Between a strut's flat eye and the plate that holds it, a distance piece sets the pivot's height. Its foot stands on a flat, 20 mm across, in a 1.5 mm steel plate; 7.85 mm above that lies the end face of a rivet's 5.7 mm shoulder, on which the eye, 14 mm across, turns. The rivet's 4.3 mm neck runs through the distance piece and clamps it to the plate. The eye pushes sideways with up to 223 N, 9.5 mm above the plate's face, in changing directions. It can be seen in a kitchen cabinet. Yearly need: 500,000.

The sideways push tries to tip this piece, so its foot matters most. A flange, 18.5 mm across and 1.2 mm thick, nearly fills the plate's flat. The tipping moment is 223 × 9.5 = 2,120 N·mm; at the flange's edge, 9.25 mm out, it adds about 230 N to the rivet's pull. With the body's 14.5 mm alone it would be about 290 N.

The body is 14.5 mm across, so its flat top, 13.5 mm wide, backs nearly the whole 14 mm eye, and the overall height is the required 7.85 mm. A 4.5 mm hole passes the rivet's neck but stops its shoulder, which therefore clamps on the top face.

Cold heading from C10C wire makes the flange without the waste of turning it from 19 mm bar. The hole is sunk from both ends and the web pierced. The outer edges above the foot are rounded by 0.5 mm, and bright plating protects it.

The model, in OpenSCAD:

```openscad
// Collar.

$fn = 96;

axis_z = 14;
eye_t = 3;
end_play = 0.3;
rivet_hole = 4.5;
edge_r = 0.5;
collar_d = 14.5;
collar_flange_d = 18.5;
collar_flange_t = 1.2;
sheet = 1.5;
boss_h = 3;
pivot_len = eye_t + end_play;
collar_z = boss_h + sheet;
collar_h = axis_z - pivot_len / 2 - collar_z;

// Full section, run below z = 0 so that the bottom edge stays sharp when cut.
module section() {
    below = 2 * edge_r;
    translate([-collar_flange_d / 2, -below])
        square([collar_flange_d, collar_flange_t + below]);
    translate([-collar_d / 2, -below])
        square([collar_d, collar_h + below]);
}

module collar() {
    rotate_extrude()
        intersection() {
            offset(r = edge_r) offset(delta = -edge_r)      // outer corners
                offset(r = -edge_r) offset(delta = edge_r)  // inner corner
                    section();
            translate([rivet_hole / 2, 0])
                square([collar_flange_d, collar_h + 1]);
        }
}

collar();
```
